If a robot's controller overruns the end of an axis, something soft must meet the moving lug before metal does. The same part serves the elbow and the wrist tilt, two at each, so 6,000 are needed a year. Each stands on a cast seat at least 42 × 56 mm with an M8 thread in its middle. A steel bush, 12.8 mm across with a 19 mm collar between 10 and 12 mm above the seat, holds it down, and the screw's head reaches 20 mm above the seat. Contact begins 40 mm above the seat: at the elbow with a flat lug, at the wrist with a round metal rim, 183 mm across and 33 mm wide. The drives can press with 14 kN at the wrist and 58 kN at the elbow. Oil and water may reach it.

This is a buffer struck on its end, so it is a plain block: 40 × 54 mm at the foot and 40 mm high, which fits both seats. NBR stands the oil. A two-part mould makes it in one shot; the sides taper by 3° to leave the mould, and the top edge is rounded by 4 mm.

A 13 mm hole passes the bush, and 10 mm of rubber lies under its collar. Above that the hole widens to 20 mm, so the screw's head sits deep inside. The lug can squeeze the block by 20 mm before it meets steel.

Under the wrist's rim, 14 kN on about 1,350 mm² make 10 MPa. The elbow's 58 kN on 1,550 mm² would be 37 MPa, more than such rubber carries, and the block would then go solid on its screw. It can absorb neither the drive's full push there nor a run-in at full speed. At 90° a second the robot's 175 kg load alone, 1.65 m from the elbow's axis, brings 590 J; squeezed by 20 mm, up to 10 MPa, the block takes up about 150 J. It softens the first blow; the other 440 J fall on screw, bush, lug and seat, and no sum here shows that these hold. Both cases must be tested with the full load, and the damper changed after a crash, with its bush and screw. Lug, seat and thread must then be checked for cracks and dents before the robot runs again.

The model, in OpenSCAD:

```openscad
// Small damper.

$fn = 96;
eps = 0.01;

SMALL_DAMPER = [40, 54, 40];
DAMPER_GRIP = 12;

// A round post; it narrows toward its end, whose edge is rounded.
module post(radius, height, taper, edge) {
    level = height - edge;
    run = radius - level * tan(taper) - edge / cos(taper);
    steps = 24;
    rotate_extrude()
        polygon(concat(
            [[0, 0], [radius, 0]],
            [for (i = [0 : steps])
                let (a = taper + (90 - taper) * i / steps)
                [run + edge * cos(a), level + edge * sin(a)]],
            [[0, height]]
        ));
}

// A block with rounded corners; it narrows toward its end, whose edge is rounded.
module pad(across, along, radius, height, taper, edge) {
    hull()
        for (x = [-1, 1], y = [-1, 1])
            translate([x * (across / 2 - radius), y * (along / 2 - radius), 0])
                post(radius, height, taper, edge);
}

module damper(across, along, height) {
    difference() {
        pad(across, along, 9, height, 3, 4);
        rotate_extrude()
            polygon([
                [0, -eps], [6.5, -eps],
                [6.5, DAMPER_GRIP - 2], [10, DAMPER_GRIP - 2],
                [10.6, height], [10.6, height + eps], [0, height + eps]
            ]);
    }
}

damper(SMALL_DAMPER[0], SMALL_DAMPER[1], SMALL_DAMPER[2]);
```
